Mount for a small fan that cools a chip. The fan is replaced on site as a unit, so this piece ties motor and lead together and comes off with them.

Datum: the fan's axis, heights from the flat floor it stands on.

- Floor: a round pocket 39 across, with M1.6 threads at radius 16, at 45°, 180° and 315°.
- Motor: round foot 3.95 across and 1.5 long, on the axis. It must not be pressed in, since that would load the bearing.
- Lead: two wires, 0.7 thick, leaving at about 140°. They must stay clear of the blades.
- Impeller above, turning at 6,000 rpm: hub edge at height 1.9 out to radius 8.6; blades no lower than 2.4 beyond it.
- Air at 45 °C, warmed further by the floor.
- Yearly need: 20,000.

Only 1.9 mm is free under the hub, so the mount is a flat sheet: 0.5 mm DC01 steel, zinc-plated, pierced, formed and blanked in a progressive die.

A 22.4 mm disc carries the motor. Its foot slips into a drawn collar with a 4 mm bore, which leaves 0.05 mm on the diameter for glue and puts no press force on the bearing. The collar raises the grip from 0.5 to 1.5 mm, the foot's full length.

Three legs, 5 mm wide, reach the threads. Their 1.8 mm holes keep 1.6 mm of metal on each side, over three thicknesses, so piercing doesn't bulge the edge. A web joins the two legs at 45° and 315°.

An arm at 140° carries the lead. A hook lanced from it leaves 0.75 mm above the sheet, so the 0.7 mm wires lie side by side beneath it. Its top is 1.75 mm above the floor, clear of the blades. The hook is open at one end, so the lead is laid in, not threaded.

The part in FreeCAD (millimetres):

```python
"""Fan base."""

import FreeCAD as App
import Part
from FreeCAD import Vector
from math import cos, hypot, radians, sin, tan

BASE_D, BASE_T, BASE_LEG_W, BASE_FILLET, BASE_LEGS, BASE_SCREW_R = 22.4, 0.5, 5, 0.8, (45, 180, 315), 16
FAN_HOLE = 1.8
WEB_R = 15.3
ARM_ANGLE = 140
ARM_R = 15
ARM_W = 5.6
HOOK_R, HOOK_W, HOOK_L, HOOK_H = 14, 2, 3.4, 1.25  # keeps the lead under the blades
SPIGOT_D = 4
SPIGOT_H = 1

ORIGIN = Vector(0, 0, 0)
Z_AXIS = Vector(0, 0, 1)


def polar(r, angle):
    return Vector(r * cos(radians(angle)), r * sin(radians(angle)), 0)


def arm(r, width, angle):
    """An arm whose round ends are centred on the axis and at radius r; its tip lies half a width beyond."""
    h = width / 2
    outline = Part.Wire([
        Part.LineSegment(Vector(0, -h, 0), Vector(r, -h, 0)).toShape(),
        Part.Arc(Vector(r, -h, 0), Vector(r + h, 0, 0), Vector(r, h, 0)).toShape(),
        Part.LineSegment(Vector(r, h, 0), Vector(0, h, 0)).toShape(),
        Part.Arc(Vector(0, h, 0), Vector(-h, 0, 0), Vector(0, -h, 0)).toShape(),
    ])
    return Part.Face(outline).extrude(Vector(0, 0, BASE_T)).rotated(ORIGIN, Z_AXIS, angle)


def inner_corner(edge):
    c = edge.CenterOfMass
    r = hypot(c.x, c.y)
    return r < BASE_SCREW_R and (c.x > 0 or r < ARM_R)


FAN_SCREWS = [polar(BASE_SCREW_R, a) for a in BASE_LEGS]

base = Part.makeCylinder(BASE_D / 2, BASE_T)
for angle in BASE_LEGS:
    base = base.fuse(arm(BASE_SCREW_R, BASE_LEG_W, angle)).removeSplitter()
base = base.fuse(arm(ARM_R, ARM_W, ARM_ANGLE)).removeSplitter()

# a web between two legs
web_start, web_end = polar(WEB_R, -BASE_LEGS[0]), polar(WEB_R, BASE_LEGS[0])
web = Part.Face(Part.Wire([
    Part.LineSegment(ORIGIN, web_start).toShape(),
    Part.Arc(web_start, Vector(WEB_R, 0, 0), web_end).toShape(),
    Part.LineSegment(web_end, ORIGIN).toShape(),
])).extrude(Vector(0, 0, BASE_T))
base = base.fuse(web).removeSplitter()
upright = [e for e in base.Edges if e.BoundBox.ZLength > BASE_T / 2]
base = base.makeFillet(BASE_FILLET, [e for e in upright if inner_corner(e)])

for screw in FAN_SCREWS:
    base = base.cut(Part.makeCylinder(FAN_HOLE / 2, BASE_T, screw))
window = Part.makeBox(HOOK_W, HOOK_L, BASE_T, Vector(HOOK_R - HOOK_W / 2, -HOOK_L / 2, 0))
base = base.cut(window.rotated(ORIGIN, Z_AXIS, ARM_ANGLE))

# the hook, lanced from the arm
y, z = -HOOK_L / 2, BASE_T / 2
t = BASE_T / 2
k = t * tan(radians(22.5))  # shift of the mitred corners at each 45 degree bend
end = -y - HOOK_H * tan(radians(22.5))
low_outer, low_inner = (y + k, z - t), (y - k, z + t)
high_inner, high_outer = (y + HOOK_H + k, z + HOOK_H - t), (y + HOOK_H - k, z + HOOK_H + t)
profile = [
    (y - BASE_T, z - t),
    low_outer,
    high_inner,
    (end, z + HOOK_H - t),
    (end, z + HOOK_H + t),
    high_outer,
    low_inner,
    (y - BASE_T, z + t),
]
points = [Vector(HOOK_R - HOOK_W / 2, *p) for p in profile]
hook = Part.Face(Part.makePolygon(points + points[:1])).extrude(Vector(HOOK_W, 0, 0))
for corner, radius in [
    (low_inner, BASE_T / 2),
    (high_inner, BASE_T / 2),
    (low_outer, BASE_T * 1.5),
    (high_outer, BASE_T * 1.5),
]:
    middle = Vector(HOOK_R, *corner)
    bend = min(hook.Edges, key=lambda e: e.CenterOfMass.distanceToPoint(middle))
    hook = hook.makeFillet(radius, [bend])
base = base.fuse(hook.rotated(ORIGIN, Z_AXIS, ARM_ANGLE)).removeSplitter()

# collar for the motor
base = base.fuse(Part.makeCylinder((SPIGOT_D + BASE_T) / 2, BASE_T + SPIGOT_H)).removeSplitter()
base = base.cut(Part.makeCylinder(SPIGOT_D / 2, BASE_T + SPIGOT_H)).removeSplitter()

result = base
Part.show(result)
```
